A charging light on a circuit board has to show through the wall of a toy's control box. Design the small window piece that closes the hole and passes the light; 20,000 a year.

Datum is the hole's axis at the wall's inner face. The hole is 3.4 mm across and the wall 1.6 mm thick. Inside, a floor lies 1.8 mm below the axis. The board's edge stands 1.55 mm in from the wall and covers heights from 1.6 to 3.2 mm above the axis. To one side, the board's edge comes closer to the wall from 4.8 mm off the axis.

The window goes in from inside before the board is there, and must stay put while the shell is handled. Later a child will push on it with a fingertip, and it must neither fall out nor go in.

The window needs two stops: one against coming out and one against going in. A round plug fills the hole flush with the outside. Behind it a flange of 4.75 x 5.2 mm bears on the wall's inner face, so it can't come out.

The flange is off centre. It reaches only 1.75 mm down, just clear of the floor, but 3 mm up, where it passes in front of the board's edge. At 1.3 mm thick it leaves about 0.25 mm to that edge. A fingertip therefore pushes the window against the board, not into the box.

The plug is 3.46 mm across, a light press in the 3.4 mm hole, which holds it until the board is in. A 0.3 mm bevel leads it in.

Polycarbonate passes the light and doesn't crack under the press fit as a brittle clear plastic might. It is injection moulded, with the gate on the hidden flange.

CAD program (CadQuery, mm):

```python
"""Charge lens. Its flange bears on the wall's inside at z = 0; z points out through the wall, and -x points up."""

import cadquery as cq

WALL = 1.6
LENS_D = 3.4

r = LENS_D / 2 + 0.03
lens = cq.Workplane("XY").circle(r).extrude(WALL).faces(">Z").edges().chamfer(0.3)
flange = (
    cq.Workplane("XY", origin=(-3, 0, -1.3))
    .box(3 + 1.75, 2 * 2.6, 1.3, centered=(False, True, False))
    .edges("|Z")
    .fillet(0.8)
)
lens = lens.union(flange)  # the board's edge keeps it from being pushed in

result = lens
```
